This piece carries a servo motor on its machine and holds the shaft's front bearing. Measured back from the mounting face, the bearing (47 mm outside, 14 wide) starts at 8.4 mm, the motor housing's end face lies at 9.9 and the potted winding begins at 26.5, with three pegs on a 37.3 mm radius that reach forward to 22.9. The machine calls for an 80 j6 register and has M6 bolts on a 100 mm circle, at 45 degrees. The housing has a 79 mm bore, sealed by an O-ring of 1.5 mm cord, and M4 threads at (23.5, 41), seen from behind, and its three quarter-turns; the 4 mm high screw heads must stay below the mounting face. A bevelled circlip for a 47 mm bore retains the bearing, and a 7 mm wide shaft seal may be added in front of it. The bearing brings 933 N radially and 266 N outward, and the motor's peak torque is 7.91 N m. 10,000 are needed a year.

The bearing seat must run true to the register, and 10,000 a year pay for a die, so I cast it in A380 with 0.5 mm of stock. The spigot is turned first; then face, register and bearing seat in one clamping.

- The bearing goes in from the front against a lip 3 mm thick, which ends at 25.4 mm, 1.1 short of the winding.
- The hub is 53.4 mm across at the front and widens to about 60 at the circlip groove, which would otherwise thin it most.
- Four diagonal webs, 20 mm wide, join the hub to the register's ring, in line with the bolts. They are cored from behind, and pockets 17 mm deep lie between them, which avoids thick sections that would shrink.
- The screw notches are 6.2 mm deep. Heads lie 2.2 mm below the face, with 3.7 mm of metal under them.
- The spigot is 5 mm long, with a groove that leaves the cord 1.15 mm and so squeezes it by 0.35.

CAD program (CadQuery, mm):

```python
"""Front end shield."""

from math import radians, sqrt, tan
import cadquery as cq

STOCK = 0.5  # on the castings' machined faces
LEAD_IN = 0.5
GLAND_DEPTH = 1.15
GLAND_WIDTH = 2.0
FLANGE, FLANGE_T, FLANGE_R = 89.4, 9.9, 6.5
BOLT_CIRCLE, BOLT_HOLE = 100, 7
PILOT_D, PILOT_BORE, PILOT_H = 80, 72.6, 2.7
AXIS_H = FLANGE / 2
TIE_NEAR = 23.5
TIE_FAR = 41
TIE_HOLE = 4.5
NOTCH_R, NOTCH_DEPTH = 3.8, 6.2
HUB_D, HUB_STEP_D, HUB_STEP_H, HUB_ROOT_D = 53.4, 56.4, 1.5, 60
WEB_W, POCKET_DEPTH = 20, 17
MARK_D, MARK_CIRCLE, MARK_ANGLE = 5.3, 65, 9.5  # ejector marks
FRONT_WALL, FRONT_LIP_D = 3, 40
FLANGE_CORES = [[(42.4, 2, 0.9), (42, 27.6, 1), (29.8, 27.6, 0.9), (35.8, 20.4, 20), (39.5, 11.5, 20)], [(27.6, 30, 0.9), (27.6, 36.4, 1), (18.8, 36.4, 0.9), (23.7, 33.5, 20)],
                [(14, 42.6, 0.9), (2, 42.6, 0.9), (18.5, 36.6, 0.9)]]
FRONT_SCREWS = [(TIE_NEAR, TIE_FAR), (-TIE_FAR, TIE_NEAR), (-TIE_NEAR, -TIE_FAR), (TIE_FAR, -TIE_NEAR)]
FRONT_BEARING = (17, 47, 14)
FRONT_BEARING_AT = 8.4
FRONT_SHOULDER = FRONT_BEARING_AT + FRONT_BEARING[2]
SEAT_PLAY = 0.02  # the bearing's outer ring is bonded in its seat
CLIP_T = 1.75
CLIP_BEVEL, CLIP_BEVEL_FROM, CLIP_GROOVE_D, CLIP_RELIEF = 15, 23.2, 49.9, 0.15  # the clip wedges into its groove and takes up 0.15 either way
FRONT_SPIGOT_D = 79
SPIGOT_L = 5
SPIGOT_PLAY = 0.04


def figure(corners):
    """A closed wire through corners (u, v) or (u, v, radius)."""
    outline = cq.Wire.makePolygon([cq.Vector(*c[:2]) for c in corners], close=True)
    face = cq.Face.makeFromWires(outline)
    for u, v, radius in (c for c in corners if len(c) == 3):
        corner = min(face.Vertices(), key=lambda p: (p.Center() - cq.Vector(u, v)).Length)
        face = face.fillet2D(radius, [corner])
    return face.outerWire()


def rounded(width, height, radius, x=0):
    """The corners of a rounded rectangle centred on (x, 0)."""
    w, h = width / 2, height / 2
    return [(x - w, -h, radius), (x + w, -h, radius), (x + w, h, radius), (x - w, h, radius)]


def section(corners):
    """Half a section (r, z), revolved about z."""
    outline = figure(corners).moved(cq.Plane.named("XZ").location)
    return cq.Workplane("XZ").newObject([outline]).toPending().revolve(360, (0, 0, 0), (0, 1, 0))


def drafted(corners, top, depth, taper):
    """A figure extruded down from z = top, narrowing by the taper."""
    outline = figure(corners)
    end = outline.offset2D(-depth * tan(radians(taper)), "intersection")[0]
    wires = [outline.moved(cq.Location((0, 0, top))), end.moved(cq.Location((0, 0, top - depth)))]
    return cq.Workplane(obj=cq.Solid.makeLoft(wires, True))


def four(body, start=0):
    """Four copies of a body about z."""
    return cq.Workplane("XY").newObject(
        [body.val().rotate(cq.Vector(0, 0, 0), cq.Vector(0, 0, 1), start + turn) for turn in range(0, 360, 90)]
    )


def spigot(d, root, way):
    """The turned outline (r, z) of a spigot with its O-ring groove, from its root to its lead-in."""
    r, floor, land = (d - SPIGOT_PLAY) / 2, d / 2 - GLAND_DEPTH, (SPIGOT_L - GLAND_WIDTH) / 2
    steps = [(r, 0), (r, land), (floor, land), (floor, land + GLAND_WIDTH), (r, land + GLAND_WIDTH), (r, SPIGOT_L - LEAD_IN), (r - LEAD_IN, SPIGOT_L)]
    return [(radius, root + way * z) for radius, z in steps]


def clip_bevel(r):
    """The depth of the circlip's bevelled face at a radius."""
    return FRONT_BEARING_AT - CLIP_T + (r - CLIP_BEVEL_FROM) * tan(radians(CLIP_BEVEL))


def front_casting():
    back, floor = FLANGE_T + STOCK, POCKET_DEPTH + FRONT_WALL
    top, seat, hub_end = -PILOT_H - STOCK, FRONT_BEARING[1] / 2, FRONT_SHOULDER + FRONT_WALL
    casting = drafted(rounded(FLANGE, FLANGE, FLANGE_R), back, back + STOCK, 1.6)
    casting = casting.cut(cq.Workplane("XY").circle(PILOT_D / 2 - 2).extrude(1.5 * back, both=True))
    # screw notches: round toward the corner, running out at 45 degrees on the other side
    run = NOTCH_R * (1 + sqrt(2))
    notch = drafted([(TIE_NEAR + NOTCH_R, TIE_FAR - run, NOTCH_R), (TIE_NEAR + NOTCH_R, AXIS_H + 0.2, 2.5), (TIE_NEAR + 9, AXIS_H + 0.2), (TIE_NEAR + 9, AXIS_H + 3),
                     (TIE_NEAR + NOTCH_R - run - (AXIS_H + 3 - TIE_FAR), AXIS_H + 3)], NOTCH_DEPTH, NOTCH_DEPTH + STOCK, -4)
    casting = casting.cut(four(notch))
    # pilot ring, channel, bearing hub and spigot
    casting = casting.union(
        section([(seat - 0.3, top), (HUB_D / 2, top), (HUB_D / 2 + 0.3, 3, 1), (HUB_ROOT_D / 2 - 0.3, 7, 3), (HUB_ROOT_D / 2 + 0.3, POCKET_DEPTH, 1),
                 (PILOT_BORE / 2 - 1.2, POCKET_DEPTH, 1), (PILOT_BORE / 2 - 0.15, 0), (PILOT_BORE / 2, top), (PILOT_D / 2 + 0.3, top), (PILOT_D / 2 + STOCK, -STOCK),
                 (FRONT_SPIGOT_D / 2 + 0.7, back), (FRONT_SPIGOT_D / 2 + 0.3, FLANGE_T + SPIGOT_L), (FRONT_SPIGOT_D / 2 - 1, FLANGE_T + SPIGOT_L),
                 (FRONT_SPIGOT_D / 2 - 1.4, floor, 1.5), (seat + 4, floor, 1), (seat + 3.6, hub_end, 1.5), (FRONT_LIP_D / 2, hub_end),
                 (FRONT_LIP_D / 2 + 0.3, FRONT_SHOULDER - STOCK), (seat - 1.15, FRONT_SHOULDER - STOCK, 0.8)]))
    # four diagonal webs, cored from behind
    web = section([(HUB_D / 2 - 1, -HUB_STEP_H), (HUB_STEP_D / 2 - 0.2, -HUB_STEP_H), (HUB_STEP_D / 2, 0), (PILOT_BORE / 2 + 1, 0),
                   (PILOT_BORE / 2 + 1, POCKET_DEPTH + 1), (HUB_D / 2 - 1, POCKET_DEPTH + 1)])
    web = web.intersect(
        cq.Workplane("YZ")
        .polyline([(WEB_W / 2, -PILOT_H), (WEB_W / 2 + 1.2, floor), (-WEB_W / 2 - 1.2, floor), (-WEB_W / 2, -PILOT_H)])
        .close()
        .extrude(AXIS_H)
    )
    casting = casting.union(four(web, 45))
    casting = casting.cut(four(drafted(rounded(6.6, 14, 2, x=31.7), floor, POCKET_DEPTH, 2.5), 45))
    # the flange is cored where the housing covers it
    for corners in FLANGE_CORES:
        casting = casting.cut(four(drafted(corners, back, FLANGE_T - FRONT_WALL, 4)))
    for side in (-1, 1):
        marks = cq.Workplane("XY").polarArray(MARK_CIRCLE / 2, 45 + side * MARK_ANGLE, 360, 4).circle(MARK_D / 2).extrude(0.25)
        casting = casting.cut(marks)
    return casting


seat, swing, groove, relief = (FRONT_BEARING[1] + SEAT_PLAY) / 2, FLANGE, CLIP_GROOVE_D / 2, FRONT_BEARING_AT + CLIP_RELIEF
shield = front_casting()
# mounting face, pilot, seal recess (17 x 47 x 7), bevelled circlip groove and bearing seat
shield = shield.cut(
    section([(0, -5), (swing, -5), (swing, 0), (PILOT_D / 2, 0, 0.4), (PILOT_D / 2, -PILOT_H + LEAD_IN), (PILOT_D / 2 - LEAD_IN, -PILOT_H), (seat + LEAD_IN, -PILOT_H),
             (seat, -PILOT_H + LEAD_IN), (seat, clip_bevel(seat)), (groove, clip_bevel(groove)), (groove, relief), (seat, relief),
             (seat, FRONT_SHOULDER), (0, FRONT_SHOULDER)]))
shield = shield.cut(section([(swing, FLANGE_T), *spigot(FRONT_SPIGOT_D, FLANGE_T, 1), (swing, FLANGE_T + SPIGOT_L + 3)]))
shield = shield.cut(cq.Workplane("XY").polarArray(BOLT_CIRCLE / 2, 45, 360, 4).circle(BOLT_HOLE / 2).extrude(AXIS_H, both=True))
shield = shield.cut(cq.Workplane("XY").pushPoints(FRONT_SCREWS).circle(TIE_HOLE / 2).extrude(AXIS_H, both=True))

result = shield
```
